- The part gives a cable float its lift. The float's two hollow halves let water in, so the lift must come from what is inside.
- One part goes in each half; the pair must lift about 1 N.
- Inside of a half, from the float's centre: half an ellipsoid, 111.6 mm long and 63.6 mm across, flat side at the seam.
- A 12 mm cable runs lengthwise through the centre, half in each part.
- Two screw bosses stand square to the seam, 19 mm to each side of the cable at mid-length. One is 11.2 mm across at the seam and grows slightly with depth; the other is 7 mm.
- It is under water to 5 m for hours at a time.
- 80,000 a year are needed.

Half a newton each means about 53 cm3 of foam that takes up no water, so the core is moulded from closed-cell foam: 53 cm3 x 0.95 x 9.81 / 1000 = 0.49 N. The 0.95 stands for a foam of 50 kg/m3. It must be a stiff one, expanded polypropylene (EPP): 5 m of water press with 1000 x 9.81 x 5 = 49 kPa, and in hours a soft polyethylene foam of that weight would shrink by a tenth or more and lose as much lift. EPP of 50 kg/m3 yields only at some 200 kPa.

The whole cavity would give more lift than is asked. I keep the ellipsoid's round, with 0.3 mm of room under the wall, and cut the length to 44 mm about the middle, where the float is fattest.

A half-round groove of 11.2 mm runs along the flat face, so two cores squeeze the 12 mm cable lightly. Two notches 12 mm wide, open to the outside, straddle the screw bosses and stop the core from sliding along the cable. Both are alike although one boss is smaller, so the core fits either way round. It is parted at its flat face, and the ends have 2° of draft.

The part in CadQuery (millimetres):

```python
"""Float core. The float's halves let water in; two of these lift 1 N"""

import cadquery as cq

DRAFT = 1.0
CABLE_D = 12
FLOAT_L, FLOAT_D, FLOAT_WALL, FLOAT_SCREW, FLOAT_BORE, FLOAT_CORE = 116, 68, 2.2, 19, CABLE_D - 0.8, 44


def float_form(inset):
    return (
        cq.Workplane("XY")
        .moveTo(FLOAT_L / 2 - inset, 0)
        .ellipseArc(FLOAT_L / 2 - inset, FLOAT_D / 2 - inset, 0, 180)
        .close()
        .revolve(180, (0, 0), (1, 0))
    )


block = cq.Workplane("XY").rect(FLOAT_CORE, 2 * FLOAT_D).extrude(FLOAT_D, taper=2)
bore = cq.Workplane("YZ").circle(FLOAT_BORE / 2).extrude(FLOAT_L, both=True)

# notches for the bosses
notch_start = FLOAT_SCREW - 6
notch_middle = (notch_start + FLOAT_D) / 2
notch_sketch = (
    cq.Sketch()
    .push([(0, -notch_middle), (0, notch_middle)])
    .rect(12, FLOAT_D - notch_start)
    .reset()
    .vertices()
    .fillet(5.9)
)
notches = cq.Workplane("XY").placeSketch(notch_sketch).extrude(FLOAT_D, taper=-DRAFT)

core = float_form(FLOAT_WALL + 0.3).intersect(block).cut(bore).cut(notches)

result = core
```
